- 3,000 a year, for the middle housing of a servo motor, 176 mm square at most and 142 mm long. Datum: front face.
- Holds a stator stack 165.25 mm outside from 13 to 118 mm, against 71.6 N m, at up to 100 °C. The stack has lock slots 5.2 mm wide and 3 mm deep in its rim, one at the top.
- Front flange: spigot 161.96 mm, 5 mm long, with O-ring; M8 at (−46, 80) mm and every 90°.
- Rear bracket: spigot 164.96 mm, 5 mm long, with O-ring; the same four M8 places and two more at ±(46, 80) mm.
- M12 mounting bolts on a 200 mm circle at 45° pass outside; a 26 mm wrench must reach them.
- Top: socket block centred 111.5 mm from the datum, four M3 on a 34.9 mm square, each through a 6 mm foot of the block that needs bare metal, two 3 mm pegs 34.9 mm apart at 84.5 mm. Under it three 3.6 mm leads rise behind the stack, and an M4 earth lug needs bare metal.

The section is the same from end to end, so I extrude it in 6063-T6, saw it and bore it. A casting with 1° of draft would lose 2.5 mm of wall over this length, and the thinnest wall round the bore, at the scooped corners, is only 4 mm, and the M8 threads come within 2.7 mm of the outermost grooves.

The bore is 165 mm, 0.25 under the stack. At 200 °C it grows by about 0.68 mm, so the stack drops in and stops on the shoulder where the bore steps to 162. At 100 °C 0.10 mm of grip is left: about 42 MPa in the wall, 2 MPa on the stack and, at friction 0.15, over 1,000 N m. Two M5 through the top only clock the stack while the frame cools.

The corners are scooped with a 16 mm radius for the wrench. The M8 places are drilled in the lobes between scoop and bore. A 27 × 15 mm window passes the leads, and shallow spot faces give the earth lug and the block's feet bare metal. Three grooves run along each side of every flat.

The part in CadQuery (millimetres):

```python
"""Frame, with z = 0 at its front face and y up.

A station (..._AT) is measured from the motor's mounting face, 20 in front of that face.
"""

import math
import cadquery as cq

FRAME_AT = 20
BOLT_X, BOLT_Y = 46, 80
TAP_DRILL = {3: 2.5, 4: 3.3, 5: 4.2, 6: 5, 8: 6.8}
LEAD_IN = 0.5
BODY_W = 176
LOBE_W = 113
SCOOP_R = 16
EDGE_R = 1.5
FRAME_L = 142
GROOVE_X, GROOVE_PITCH, GROOVES = 33, 8, 3
GROOVE_W, GROOVE_DEPTH = 4, 1.5
FRAME_BORE = 165
FRONT_BORE = 162
M8_THREAD_L = 18
M8_DRILL_L = 24
WINDOW_W, WINDOW_L, WINDOW_AT, WINDOW_R = 27, 15, 148.5, 4.5
EARTH_X, EARTH_AT = 9, 106.5
EARTH_SPOT_D, SPOT_DEPTH = 9, 0.2  # spot faces for the earth lug and the block's feet, masked from the paint
LOCK_AT = (122, 132)  # two M5 that clock the stator while the frame cools onto it
STACK_AT = 33
PEG_D = 3
POWER = dict(holes=34.9, at=131.5)  # shell 24, 1-1/2-18 UNEF
BLOCK_FOOT_D = 6
FOOT_PLAY = 0.3
BLOCK_PEG_Y = 27


def spun(x, y, degrees):
    c, s = math.cos(math.radians(degrees)), math.sin(math.radians(degrees))
    return x * c - y * s, x * s + y * c


def pattern(x, y, count, start=0):
    return [spun(x, y, start + 360 * k / count) for k in range(count)]


def corners(socket):
    return pattern(socket["holes"] / 2, socket["holes"] / 2, 4)


TIE_BOLTS = pattern(-BOLT_X, BOLT_Y, 4)
BRACKET_BOLTS = pattern(BOLT_X, BOLT_Y, 2)
BLOCK_PEGS = [(side * POWER["holes"] / 2, BLOCK_PEG_Y) for side in (-1, 1)]
EARTH_POINT = (EARTH_X, POWER["at"] - EARTH_AT)
LOCK_SCREWS = [(0, POWER["at"] - station) for station in LOCK_AT]


def top_plane(height, z):
    """A plane that looks up, as the sockets do; its y points to the front."""
    return cq.Workplane(cq.Plane(origin=(0, height, z), xDir=(1, 0, 0), normal=(0, 1, 0)))


def body_corners():
    """The motor's cross-section: a square with its corners scooped out for the mounting bolts."""
    half, lobe = BODY_W / 2, LOBE_W / 2
    middles = sorted(side * (GROOVE_X + k * GROOVE_PITCH) for side in (-1, 1) for k in range(GROOVES))
    side = [(half, -lobe, EDGE_R)]
    for y in middles:
        side += [
            (half, y - GROOVE_W / 2, 0.5),
            (half - GROOVE_DEPTH, y - GROOVE_W / 2, 0.5),
            (half - GROOVE_DEPTH, y + GROOVE_W / 2, 0.5),
            (half, y + GROOVE_W / 2, 0.5),
        ]
    side += [(half, lobe, EDGE_R), (lobe, lobe, SCOOP_R)]
    return [(*spun(x, y, 90 * k), r) for k in range(4) for x, y, r in side]


def prism(points, length):
    """A prism over a closed outline through (x, y, corner radius)."""
    body = cq.Workplane("XY").polyline([p[:2] for p in points]).close().extrude(length)
    for radius in sorted({p[2] for p in points}):
        places = [p[:2] for p in points if p[2] == radius]
        body = (
            body.edges("|Z")
            .filter(lambda e: any(math.dist(p, (e.Center().x, e.Center().y)) < 1e-4 for p in places))
            .fillet(radius)
        )
    return body


FRAME_BORE_LINE = [
    (FRAME_BORE / 2 + LEAD_IN, FRAME_L),
    (FRAME_BORE / 2, FRAME_L - 1),
    (FRAME_BORE / 2, STACK_AT - FRAME_AT),
    (FRONT_BORE / 2, STACK_AT - FRAME_AT),
    (FRONT_BORE / 2, 1),
    (FRONT_BORE / 2 + LEAD_IN, 0),
]
FRAME_PEG_DEPTH = 4

front = cq.Workplane("XY")
back = cq.Workplane("XY", origin=(0, 0, FRAME_L))
top = top_plane(BODY_W / 2, POWER["at"] - FRAME_AT)

bore = (
    cq.Workplane("XZ")
    .polyline([(0, FRAME_L), *FRAME_BORE_LINE, (0, 0)])
    .close()
    .revolve(360, (0, 0, 0), (0, 1, 0))
)
frame = prism(body_corners(), FRAME_L).cut(bore)

frame = (
    frame.copyWorkplane(back)
    .pushPoints(BRACKET_BOLTS).circle(TAP_DRILL[8] / 2).cutBlind(-M8_DRILL_L)
    .copyWorkplane(front)
    .pushPoints(TIE_BOLTS).circle(TAP_DRILL[8] / 2).cutBlind(FRAME_L)
    .copyWorkplane(front)
    .pushPoints(TIE_BOLTS).circle(8 / 2).cutBlind(M8_THREAD_L)
    .copyWorkplane(back)
    .pushPoints(TIE_BOLTS + BRACKET_BOLTS).circle(8 / 2).cutBlind(-M8_THREAD_L)
)

# Under the socket block: lead window, four M3, two M5, two peg holes, the M4 earth point and the spot faces
window = (
    top.center(0, POWER["at"] - WINDOW_AT)
    .rect(WINDOW_W, WINDOW_L)
    .extrude(-12)
    .edges("|Y")
    .fillet(WINDOW_R)
)
frame = frame.cut(window)
for places, d, depth in (
    (corners(POWER), 3, 12),
    ([EARTH_POINT], 4, 12),
    (LOCK_SCREWS, 5, 12),
    (BLOCK_PEGS, PEG_D + 0.2, FRAME_PEG_DEPTH),
    ([EARTH_POINT], EARTH_SPOT_D, SPOT_DEPTH),
    (corners(POWER), BLOCK_FOOT_D + FOOT_PLAY, SPOT_DEPTH),
):
    frame = frame.copyWorkplane(top).pushPoints(places).circle(d / 2).cutBlind(-depth)

result = frame
```
